Beside the stone table of a measuring machine hangs a trough for a cable chain. Its outer wall also holds up a rail on which people sit: take 900 N, 150 mm out from the stone. Two identical troughs, each 2080 long, butt in the middle.

Datum: the stone's side face (x outward), the table top (z up), the trough's front end (y).
- The stone has M6 threads at z = -250, every 340 mm from y = 100 to 1800. They are potted by hand and scatter by a few millimetres along y.
- The rail laps the wall's outer face at x = 146, with M4 screws at z = -18 and y = 280, 1040 and 1800. Its underside is at z = -5.
- The chain lies on the floor at z = -227. Its end takes two M4 screws at x = 95 and 119, y = 170.
- A joint plate takes M4 screws 25 mm from the butting ends, at z = -180 and -70.

One folded sheet gives flange, floor and wall: 50 mm down the stone, 146 mm outward, then 223 mm up. The wall ends at z = -7, 2 mm under the rail.

The person on the rail sets the thickness. 900 N at 150 mm is 135 N m. If two screw pitches carry it, the flange has 680 mm less two slots, 654 mm. At 3 mm thick that gives 138 MPa, against 235 for S235. At 2 mm it would be 310 and the flange would yield. Steel is also cheap for a piece of this length.

The M6 screws pass through slots 7 wide with 6 mm of travel along y, which take up the scatter of the threads. The rail's screws enter clinched nuts in 5.4 mm holes. The joint's M4 threads are tapped at both ends, so one piece serves front and rear.

It is laser cut, folded with 3 mm inside radii, edges broken by 0.3, and powder coated.

CAD program (OpenSCAD, mm):

```openscad
// Guide tray, the trough of the brief. Here x counts from the table's far side, so the stone's side face lies at x = 1780; y and z are as in the brief.

$fn = 96;
eps = 0.1;

TABLE_W = 1780;
HOUSING_X1 = 1930;
HOUSING_BOTTOM = -230;
HOUSING_HALF = 2080;
HOUSING_SCREWS = [280, 1040, 1800];
HOUSING_SLOT = 6;  // the travel of the M6 screws in the tray's slots, for the scatter of the stone's threads and the steel's growth
TRAY_T = 3;
TRAY_FLANGE = 50;
TRAY_SCREW_Y = [100:340:1800];
TRAY_SLOT_W = 7;
SPLICE_Y = 25;
SPLICE_Z = [-180, -70];
CLINCH_HOLE = 5.4;
Y_CHAIN_X = 1887;
Y_CHAIN_FIXED_Y = 2250;
CHAIN_SCREW_D = 4.5;
SPLICE_THREAD = 4;
EDGE_BREAK = 0.3;  // on the cut edges of sheets that a hand meets

TRAY_WALL_X = HOUSING_X1 - 4;
TRAY_TOP = -7;
FLANGE_BOTTOM = HOUSING_BOTTOM - TRAY_FLANGE;

// Centres of the two bends, (x, z)
FLANGE_BEND = [TABLE_W + 2 * TRAY_T, HOUSING_BOTTOM - TRAY_T];
WALL_BEND = [TRAY_WALL_X - 2 * TRAY_T, HOUSING_BOTTOM + 2 * TRAY_T];

function arc(centre, r, from, to, steps = $fn / 4) =
    [for (i = [0:steps]) let (a = from + (to - from) * i / steps)
        centre + r * [cos(a), sin(a)]];

// The section of the bent sheet, (x, z), with both faces moved into the metal by inset
function folded(inset) = concat(
    [[TABLE_W + TRAY_T - inset, FLANGE_BOTTOM]],
    arc(FLANGE_BEND, TRAY_T + inset, 180, 90),
    arc(WALL_BEND, 2 * TRAY_T - inset, 270, 360),
    [[TRAY_WALL_X - inset, TRAY_TOP], [TRAY_WALL_X - TRAY_T + inset, TRAY_TOP]],
    arc(WALL_BEND, TRAY_T + inset, 360, 270),
    arc(FLANGE_BEND, 2 * TRAY_T - inset, 90, 180),
    [[TABLE_W + inset, FLANGE_BOTTOM]]
);

// Two triangles over four corners
function quad(a, b, c, d) = [[a, b, c], [a, c, d]];

// The bent sheet along y, its faces chamfered at both ends
module sheet() {
    stations = [
        [0, EDGE_BREAK],
        [EDGE_BREAK, 0],
        [HOUSING_HALF - EDGE_BREAK, 0],
        [HOUSING_HALF, EDGE_BREAK]
    ];
    n = len(folded(0));
    last = len(stations) - 1;
    far = last * n;
    polyhedron(
        points = [for (s = stations) for (p = folded(s[1])) [p[0], s[0], p[1]]],
        faces = concat(
            // The ends, in strips across the thickness
            [for (i = [0:n / 2 - 2])
                each quad(n - 1 - i, n - 2 - i, i + 1, i)],
            [for (i = [0:n / 2 - 2])
                each quad(far + i, far + i + 1, far + n - 2 - i, far + n - 1 - i)],
            // The skin between the stations
            [for (j = [0:last - 1]) for (i = [0:n - 1]) let (k = (i + 1) % n)
                each quad(j * n + i, j * n + k, (j + 1) * n + k, (j + 1) * n + i)]
        ),
        convexity = 6
    );
}

// Chamfers both long edges of a sheet that ends at z = 0 and rises from there
module break_edges() {
    for (side = [0, 1])
        mirror([side, 0, 0])
            translate([0, HOUSING_HALF + 1, 0])
                rotate([90, 0, 0])
                    linear_extrude(HOUSING_HALF + 2)
                        polygon([
                            [TRAY_T / 2 - EDGE_BREAK - 1, -1],
                            [TRAY_T / 2 + 1, -1],
                            [TRAY_T / 2 + 1, EDGE_BREAK + 1]
                        ]);
}

// A hole along x through a sheet whose low face is at x
module cross_hole(x, y, z, d) {
    translate([x - eps, y, z])
        rotate([0, 90, 0])
            cylinder(d = d, h = TRAY_T + 2 * eps);
}

difference() {
    sheet();

    translate([TABLE_W + TRAY_T / 2, 0, FLANGE_BOTTOM])
        break_edges();
    translate([TRAY_WALL_X - TRAY_T / 2, 0, TRAY_TOP])
        mirror([0, 0, 1])
            break_edges();

    // Splice threads
    for (y = [SPLICE_Y, HOUSING_HALF - SPLICE_Y], z = SPLICE_Z)
        cross_hole(TRAY_WALL_X - TRAY_T, y, z, SPLICE_THREAD);

    // Outer rail
    for (y = HOUSING_SCREWS)
        cross_hole(TRAY_WALL_X - TRAY_T, y, -18, CLINCH_HOLE);

    // The chain's fixed end
    for (s = [-1, 1])
        translate([Y_CHAIN_X + s * 12, Y_CHAIN_FIXED_Y - HOUSING_HALF, HOUSING_BOTTOM - eps])
            cylinder(d = CHAIN_SCREW_D, h = TRAY_T + 2 * eps);

    // Slots in the flange, drawn out along y
    for (y = TRAY_SCREW_Y)
        hull()
            for (s = [-1, 1])
                cross_hole(TABLE_W, y + s * HOUSING_SLOT / 2, HOUSING_BOTTOM - 20, TRAY_SLOT_W);
}
```
